A drone's flight controller board reads motion sensors, and rotor vibration spoils them. The board weighs about 50 g and rides on four soft mounts, each with a stiffness of 0.5 N/mm. That is too light a load for them. Please add the missing mass between mounts and board.

From the board's centre, the mounts stand at x = ±64, y = ±20.5 mm, with M3 threads in their tops. Screws come down through the board and 3 mm spacers into them. The bay leaves 145 × 60 mm in plan.

The slowest hover shakes the frame at 35 Hz. No more than a quarter of that may reach the board. The bay is closed and dry, though damp air can enter. One per aircraft, 2,000 a year.

On 2 N/mm in all, the bare 50 g board would swing at about 32 Hz, almost exactly where the rotors shake it. To pass less than a quarter at 35 Hz, the natural frequency must fall below about 15.6 Hz, which takes at least 0.21 kg in total.

Steel gives that mass in little height. A plate of 140 × 52 × 4 mm weighs 0.23 kg, so the total is 0.28 kg. The frequency becomes √(2,000 / 0.28) / 2π = 13.5 Hz, and about 17 % passes at 35 Hz, leaving damping aside.

I use stainless 304, cut by laser and deburred, because it needs no coating in damp air. Four 4 mm holes pass the M3 screws with room for the mounts' tolerances. The plate leaves at least 2.5 mm to the bay's walls on every side, so it can move without touching. The corners are rounded to 3 mm.

CAD program (FreeCAD, mm):

```python
"""Mass plate."""

import FreeCAD as App
import Part
from FreeCAD import Vector

SIDES = (1, -1)
FLAT_R = 3  # radius of the plate's corners


def both(spots):
    """The spots and their mirror images across x = 0."""
    return [(side * x, *rest) for x, *rest in spots for side in SIDES if x or side > 0]


FLIGHT_POSTS = both([(64, -422), (64, -381)])
MASS_HALF = (70, 26)
MASS_T = 4
FLIGHT_Y = -401.5
FLIGHT_BOARD_HOLES = [(x, y - FLIGHT_Y) for x, y in FLIGHT_POSTS]

plate = Part.makeBox(2 * MASS_HALF[0], 2 * MASS_HALF[1], MASS_T, Vector(-MASS_HALF[0], -MASS_HALF[1], 0))
corners = [e for e in plate.Edges if abs(e.CenterOfMass.z - MASS_T / 2) < 1e-6]
plate = plate.makeFillet(FLAT_R, corners)

holes = [Part.makeCylinder(MASS_T / 2, MASS_T + 2, Vector(x, y, -1)) for x, y in FLIGHT_BOARD_HOLES]

result = plate.cut(holes)
Part.show(result)
```
